The body frame of a site cart has lower and upper rails, both 40 mm wide, with a clear gap of 302 mm between them. This upright joins them by welding at eight places in each cart, 160 pieces a year. At two of the places a shelf bracket pulls forward on an M6 screw 46 mm above the lower rail, with up to 1 kN. The cart is painted and works indoors in dust.

With 160 pieces a year and only two places that differ, I want one post for all eight. It is a 40 x 40 x 3 square tube in S235, sawn square to 302 mm, so two of its sides lie flush with the 40 mm rails. The other two are welded across the rail's flat face. The flush sides stand over the rail's rounded corners, of 4.5 mm radius, and there the weld has to fill a groove that opens from 0.3 mm at the wall's inside to 4.5 mm at its outside.

The bracket's screw needs a thread, and a 3 mm wall would give it only three turns. I drill one 9 mm hole through the front wall, 46 mm from the foot, for an M6 rivet nut. The other six posts have the same hole. There it stays open as a vent, since both ends are closed by welding and hot air must get out. Sawing and one drilled hole are all the work on it.

The part in CadQuery (millimetres):

```python
"""Frame post."""

import cadquery as cq

RIVET_NUT_D = 9
FRAME_BOTTOM, FRAME_TOP = 266, 688
RAIL_W, RAIL_H, RAIL_WALL = 40, 60, 3
POST_LENGTH = FRAME_TOP - FRAME_BOTTOM - 2 * RAIL_H
STAY_Z = 372


def box_section(w, h, wall, length):
    """Hollow section with corners of 1.5 walls."""
    outer = cq.Workplane("XY").rect(w, h).extrude(length).edges("|Z").fillet(1.5 * wall)
    inner = (
        cq.Workplane("XY")
        .rect(w - 2 * wall, h - 2 * wall)
        .extrude(length)
        .edges("|Z")
        .fillet(0.5 * wall)
    )
    return outer.cut(inner)


def make_frame_post():
    post = box_section(RAIL_W, RAIL_W, RAIL_WALL, POST_LENGTH)
    hole = (
        cq.Workplane("YZ", origin=(-RAIL_W / 2, 0, STAY_Z - FRAME_BOTTOM - RAIL_H))
        .circle(RIVET_NUT_D / 2)
        .extrude(RAIL_WALL)
    )
    return post.cut(hole)  # takes a stay, or vents the post


result = make_frame_post()
```
